In a robot joint, the motor shaft's front bearing has to sit exactly in line with the gear. Your piece holds it, and keeps the gear's grease away from the motor.

Zero is the gear ring's face, motor side positive. The piece is clamped between that ring (85 mm outside, 63.7 inside) and a housing web 2.5 mm further on, whose hole is 64 mm. Both sit in one 84.98 mm bore, which can be warmed to 70 °C. Twelve M4 screws pass through on a 77 mm circle, the first at 15°, and a 4 mm dowel at 30°.

It takes a lip seal 35 × 42 × 4 from 0 to 4 and a ball bearing 30 × 42 × 7 from 5 to 12. The shaft has a 35 mm collar up to 5. A 54 mm rotor flange spins from 15.5 on. The bearing is pushed with 60 N toward the gear. 6,000 a year.

Centring is the point, so flange and bearing seat are free of play. The flange is 84.99 mm in the 84.98 bore, a 0.01 mm shrink fit, and the bearing seat is 41.99 mm. Warming the housing lets it drop in without force. The steel bearing grows less than its aluminium seat, though: over 42 mm, about 20 K of warming uses up the 0.01 mm. So the bearing is also bonded in with retaining compound, which keeps it centred when warm.

It is turned from 6061-T6, the same sort of metal as an aluminium housing, so the grip changes little with temperature. Seat and flange can be cut in one clamping.

The flange fills the 2.5 mm gap. A hub 48 mm across goes through the web's hole with a 3 mm wall round the bearing, and ends at 12, clear of the rotor. Between seal and bearing stands a 1 mm shoulder with a 39 mm bore. It stops the bearing and clears the turning collar by 2 mm.

A groove 0.8 mm deep in the gear face takes a 67 × 1 O-ring. It lies inside the screw circle, so grease can't creep out along the screws.

The model, in CadQuery:

```python
"""Large bearing carrier. The gear ring's face, zero in the brief, is at z = 36 here; the motor side is up."""

import cadquery as cq

LEAD_IN = 0.4
BORE_LEAD_IN = 0.3
CLOSE_PLAY = 0.01
PRESS = 0.01
CLEARANCE = {2.5: 2.9, 3: 3.4, 4: 4.5, 5: 5.5, 8: 9}
CARRIER_GLAND = 0.8
CARRIER_GROOVE = 1.25
CARRIER_FLANGE = 2.5
SPLINE_PIN_PLAY = 0.1
HOLE_ANGLE = 15

spline_d = 85
screw = 4
screws = 12
spline_pcd = 77
spline_pin = (4, 12, 3)  # size, length, pressed in by
motor_seal = (35, 42, 4)
carrier_seal = 67
front = (30, 42, 7)

z_carrier = 36
z_web = z_carrier + CARRIER_FLANGE
z_front = z_carrier + motor_seal[2] + 1
top = z_front + front[2]
pin_angle = HOLE_ANGLE + 180 / screws

flange_r = (spline_d - CLOSE_PLAY) / 2
boss_r = motor_seal[1] / 2 + 3
seal_r = motor_seal[1] / 2
lip_r = (front[1] - 3) / 2
bearing_r = (front[1] - PRESS) / 2

# (radius, z) corners: up the outside, then down the bore
profile = [
    (flange_r - LEAD_IN, z_carrier),
    (flange_r, z_carrier + LEAD_IN),
    (flange_r, z_web - LEAD_IN),
    (flange_r - LEAD_IN, z_web),
    (boss_r, z_web),
    (boss_r, top - LEAD_IN),
    (boss_r - LEAD_IN, top),
    (bearing_r + BORE_LEAD_IN, top),
    (bearing_r, top - BORE_LEAD_IN),
    (bearing_r, z_front),
    (lip_r + BORE_LEAD_IN, z_front),
    (lip_r, z_front - BORE_LEAD_IN),
    (lip_r, z_front - 1 + BORE_LEAD_IN),
    (lip_r + BORE_LEAD_IN, z_front - 1),
    (seal_r, z_front - 1),
    (seal_r, z_carrier + BORE_LEAD_IN),
    (seal_r + BORE_LEAD_IN, z_carrier),
]

carrier = cq.Workplane("XZ").polyline(profile).close().revolve(360, (0, 0), (0, 1))

# inside the screws and the dowel
groove = (
    cq.Workplane("XY", origin=(0, 0, z_carrier))
    .circle(carrier_seal / 2 + CARRIER_GROOVE)
    .circle(carrier_seal / 2)
    .extrude(CARRIER_GLAND)
)
carrier = carrier.cut(groove)

flange_top = cq.Workplane("XY", origin=(0, 0, z_web))
carrier = (
    carrier.copyWorkplane(flange_top)
    .polarArray(spline_pcd / 2, HOLE_ANGLE, 360, screws)
    .hole(CLEARANCE[screw], CARRIER_FLANGE)
    .copyWorkplane(flange_top)
    .polarArray(spline_pcd / 2, pin_angle, 360, 1)
    .hole(spline_pin[0] + SPLINE_PIN_PLAY, CARRIER_FLANGE)
)

result = carrier
```
